- Hollow shaft on which a welding robot's forearm rolls. Torch cable and wrist wires pass through it.
- Datum: its front face is 0; distances run backward, in mm.
- Forearm: pilot Ø124, 8×M6 on Ø104, screwed from behind.
- Shaft seal for Ø80, between 17 and 26.
- Preloaded crossed-roller bearing 70×100×13 at 26 to 39. A press fit would spoil its preload.
- Gear, bore 70, at 39 to 72, with a key 6×6×20 at 44 to 64.
- Lock nut M65×2 at 72 to 86.
- Ball bearing 60×78×10 at 108 to 118.
- Inside: a cable liner of up to Ø36 with a Ø63.6 flange, 2.8 thick, held at the front. The wires wind round it and need 8 mm.
- Loads: 68 N m bending at the front bearing, 45 N m peak roll torque.
- 1,000 a year.

Cable and wires set the bore, and the bearings set the outside. A bore of 53 mm leaves at least 8.5 mm round the liner and still 3.5 mm of wall under the 60 mm bearing.

Strength is no issue: at the front bearing the section of 70/53 mm sees 68,000/22,600 = 3 MPa. I choose 42CrMo4 for its thread and journals, turn the shaft from hollow bar and grind the seats.

The diameters fall from front to back, so every part slides on from behind. The lock nut clamps gear and front bearing together against a shoulder 4.5 mm high. That bearing's seat is 0.02 mm under size, so its preload stays as bought; the rear seat is 0.02 mm over, for a press fit. The key seat is 3.5 mm deep and leaves 5 mm of wall.

The front flange is 8 mm thick, with a recess of Ø64 × 3 mm that traps the liner's flange against the forearm.

The wires leave at the front through a notch in the liner's flange and turn outward over the edge between bore and recess. A sharp square corner would chafe them there as the forearm rolls, so this edge has a radius of 1 mm, polished; the recess still has 4.5 mm of floor behind the liner's flange.

The part in build123d (millimetres):

```python
"""J4 shaft: the hollow shaft of the forearm's roll axis.

Z is that axis and runs forward. The front face, the brief's datum, lies at Z = 204, so a place d behind it is at Z = 204 - d.
"""

import math
from collections import namedtuple
from build123d import *

def polar(radius, angle, about=(0, 0)):
    return (about[0] + radius * math.cos(math.radians(angle)), about[1] + radius * math.sin(math.radians(angle)))


def ring(pcd, count, start=0, about=(0, 0)):
    return [polar(pcd / 2, start + 360 * k / count, about) for k in range(count)]


def corners(x0, x1, y0, y1, r):
    """A rectangle as its four corner rounds (x, y, radius)."""
    return [(x0 + r, y0 + r, r), (x1 - r, y0 + r, r), (x1 - r, y1 - r, r), (x0 + r, y1 - r, r)]


STOCK = 3  # left on cast faces for machining
DRAFT = 1.5
PITCH = {3: 0.5, 4: 0.7, 5: 0.8, 6: 1, 8: 1.25, 10: 1.5, 12: 1.75}
TAP_DRILL = {3: 2.5, 4: 3.3, 5: 4.2, 6: 5, 8: 6.8, 10: 8.5, 12: 10.2}
CLEAR = {3: 3.4, 4: 4.5, 5: 5.5, 6: 6.6, 8: 9, 10: 11, 16: 18}
PILOT_PLAY = 0.04  # comes off each spigot
SHAFT_PLAY, PRESS = 0.02, 0.02  # of a hub that slides on, and of a ring that is pressed
RING_SEAT = 178
J4_GEAR_X = 132
J4_FRONT_BEARING, J4_REAR_BEARING, J4_SEAL = (70, 100, 13), (60, 78, 10), (80, 95, 8)  # preloaded crossed rollers, and a 6812 that finds its place in retaining compound
J4_REAR_BEARING_X = 86
SHAFT_FACE = 204
SHAFT_FLANGE_D = 124
SHAFT_FLANGE = 8
SHAFT_END = 78
SHAFT_SCREWS, SHAFT_BORE = ring(104, 8, 22.5), 53
LINER_FLANGE_D = 64
LINER_FLANGE = 3
WIRE_EDGE = 1  # radius, polished: the wires turn outward over this edge
NUT_THREAD = 65
NUT_HEIGHT = 14
J6_REAR_BEARING = (55, 72, 9)
J6_FRONT_BEARING = (70, 90, 10)
WAYS = {"+X": (1, 0, 0), "-X": (-1, 0, 0), "+Y": (0, 1, 0), "-Y": (0, -1, 0), "+Z": (0, 0, 1), "-Z": (0, 0, -1)}


def spot(way, level, at=(0, 0)):
    """The point at that level along the way's axis; at holds the other two coordinates, in the order x, y, z."""
    k = "XYZ".index(way[-1])
    return Vector(*at[:k], level, *at[k:2])


def seat(way, level, at=(0, 0), turn=0):
    """A place on a face, with its Z along the way."""
    across = {"+X": (0, 1, 0), "-X": (0, -1, 0)}.get(way, (1, 0, 0))
    return Plane(spot(way, level, at), across, WAYS[way]).location * Rot(0, 0, turn)


def seats(way, level, points):
    return [seat(way, level, p) for p in points]


def outline(rounds, grow=0, axis="Z", level=0):
    """Lines and arcs taut round (u, v, radius), anticlockwise; a negative radius is a hollow."""
    lines = []
    for (u0, v0, r0), (u1, v1, r1) in zip(rounds, [*rounds[1:], rounds[0]]):
        side = math.degrees(math.atan2(v1 - v0, u1 - u0) - math.acos((r0 - r1) / math.hypot(u1 - u0, v1 - v0)))
        lines.append((spot(axis, level, polar(r0 + grow, side, (u0, v0))), spot(axis, level, polar(r1 + grow, side, (u1, v1)))))
    return Wire([e for (a, b), (c, _) in zip(lines, [*lines[1:], lines[0]]) for e in (Edge.make_line(a, b), Edge.make_tangent_arc(b, b - a, c))])


def pad(rounds, axis, start, end, draft=DRAFT, edge=0, grow=0):
    """An outline drawn along an axis from start to end, narrowing by the draft, with its far edge rounded."""
    way, height = ("+" if end > start else "-") + axis, abs(end - start)
    less = height * math.tan(math.radians(draft))
    if len(rounds) == 1:
        radius, plane = rounds[0][2] + grow, Plane(seat(way, start, rounds[0]))
        solid = Solid.make_cone(radius, radius - less, height, plane) if draft else Solid.make_cylinder(radius, height, plane)
    elif draft:
        solid = Solid.make_loft([outline(rounds, grow, axis, start), outline(rounds, grow - less, axis, end)], ruled=True)
    else:
        solid = Solid.extrude(Face(outline(rounds, grow, axis, start)), Vector(WAYS[way]) * height)
    return solid.fillet(edge, solid.faces().sort_by(Axis((0, 0, 0), WAYS[way]))[-1].edges()) if edge else solid


def turned(profile, at=Location()):
    """A half section of (radius, z) or (radius, z, corner radius), revolved about Z."""
    with BuildPart() as part:
        with BuildSketch(Plane.XZ) as half:
            Polygon(*(p[:2] for p in profile), align=None)
            for r, z, radius in (p for p in profile if len(p) == 3):
                fillet(half.vertices().sort_by_distance((r, z, 0))[0], radius)
        revolve(axis=Axis.Z)
    return part.part.solid().moved(at)


def tube(bore, outside, z0, z1, edge=0):
    """The half section of a ring or disc, with its outer edges broken."""
    r = outside / 2
    rim = [(r - edge, z0), (r, z0 + edge), (r, z1 - edge), (r - edge, z1)] if edge else [(r, z0), (r, z1)]
    return [(bore / 2, z0), *rim, (bore / 2, z1)]


Flat = namedtuple("Flat", "name way level span cutter above", defaults=(50, STOCK + 1))
Bore = namedtuple("Bore", "name way level at d depth cored above fit", defaults=(0, 0, 0, False))
Drill = namedtuple("Drill", "name way level at d depth")
Tap = namedtuple("Tap", "name way level at d depth")
LEAD_IN = 0.5


def drilled_depth(tap):
    return tap.depth + 3 * PITCH[tap.d]


def cutter_room(cut):
    """The solids that one feature takes away."""
    if isinstance(cut, Flat):
        top = cut.level + cut.above * sum(WAYS[cut.way])
        return [pad(corners(*cut.span, cut.cutter / 2), cut.way[1], cut.level, top, 0)]
    r = cut.d / 2
    if isinstance(cut, Tap):
        core = TAP_DRILL[cut.d] / 2
        side = [(core, -drilled_depth(cut)), (core, -cut.depth), (r, -cut.depth), (r, 0)]
    elif isinstance(cut, Bore) and cut.fit:
        side = [(r, -cut.depth), (r, -LEAD_IN), (r + LEAD_IN, 0)]
    else:
        side = [(r, -cut.depth), (r, cut.above if isinstance(cut, Bore) else 0)]
    one = turned([(0, side[0][1]), *side, (0, side[-1][1])])
    return [one.moved(place) for place in seats(cut.way, cut.level, cut.at)]


def machine(*cuts):
    """Cuts the features into the part that is being built."""
    for cut in cuts:
        add(cutter_room(cut), mode=Mode.SUBTRACT, clean=False)


J4_BEARING_X = RING_SEAT - J4_FRONT_BEARING[2]
NUT_X = J4_GEAR_X - NUT_HEIGHT
J4_REAR_R, J6_REAR_R, J6_FRONT_R = ((size[0] + PRESS) / 2 for size in (J4_REAR_BEARING, J6_REAR_BEARING, J6_FRONT_BEARING))
J4_FRONT_R = (J4_FRONT_BEARING[0] - SHAFT_PLAY) / 2  # 70 g6: the preloaded RB7013 slides on, and the lock nut clamps it through the gear's hub
J4_GEAR_SEAT_R = (J4_FRONT_BEARING[0] - PILOT_PLAY) / 2
J4_SHOULDER_X = J4_REAR_BEARING_X + J4_REAR_BEARING[2]
J4_SHAFT = [(SHAFT_BORE / 2, SHAFT_END + 3), (SHAFT_BORE / 2 + 0.5, SHAFT_END + 1), (SHAFT_BORE / 2 + 1.5, SHAFT_END), (29, SHAFT_END), (J4_REAR_R, SHAFT_END + 2),
            (J4_REAR_R, J4_SHOULDER_X), (31.2, J4_SHOULDER_X), (31.2, NUT_X - 4), (NUT_THREAD / 2, NUT_X - 2.5),
            (NUT_THREAD / 2, J4_GEAR_X + 6), (34.5, J4_GEAR_X + 6), (J4_GEAR_SEAT_R, J4_GEAR_X + 7), (J4_GEAR_SEAT_R, J4_BEARING_X), (J4_FRONT_R, J4_BEARING_X + 2), (J4_FRONT_R, RING_SEAT),
            (39.5, RING_SEAT), (J4_SEAL[0] / 2, RING_SEAT + 1), (J4_SEAL[0] / 2, SHAFT_FACE - SHAFT_FLANGE),
            *tube(LINER_FLANGE_D, SHAFT_FLANGE_D - PILOT_PLAY, SHAFT_FACE - SHAFT_FLANGE, SHAFT_FACE, 0.5)[1:], (LINER_FLANGE_D / 2, SHAFT_FACE - LINER_FLANGE), (SHAFT_BORE / 2, SHAFT_FACE - LINER_FLANGE, WIRE_EDGE)]
J4_KEY_X = 150
J4_KEY = (6, 20, 3.5)


def key_seat(x, key, r):
    width, length, depth = key
    return Flat("key seat", "+X", r - depth, (-width / 2, width / 2, x - length / 2, x + length / 2), 3.175 if width < 5 else 4.763, depth)


J4_SHAFT_CUTS = [Drill("forearm screws", "+Z", SHAFT_FACE, SHAFT_SCREWS, CLEAR[6], SHAFT_FLANGE + 1), key_seat(J4_KEY_X, J4_KEY, J4_FRONT_BEARING[0] / 2)]
profile = J4_SHAFT
cuts = J4_SHAFT_CUTS
less = ()

with BuildPart() as piece:
    add(turned(profile, Rot(0, 0, 187)))
    for room in less:
        add(room, mode=Mode.SUBTRACT)
    machine(*cuts)

result = piece.part
```
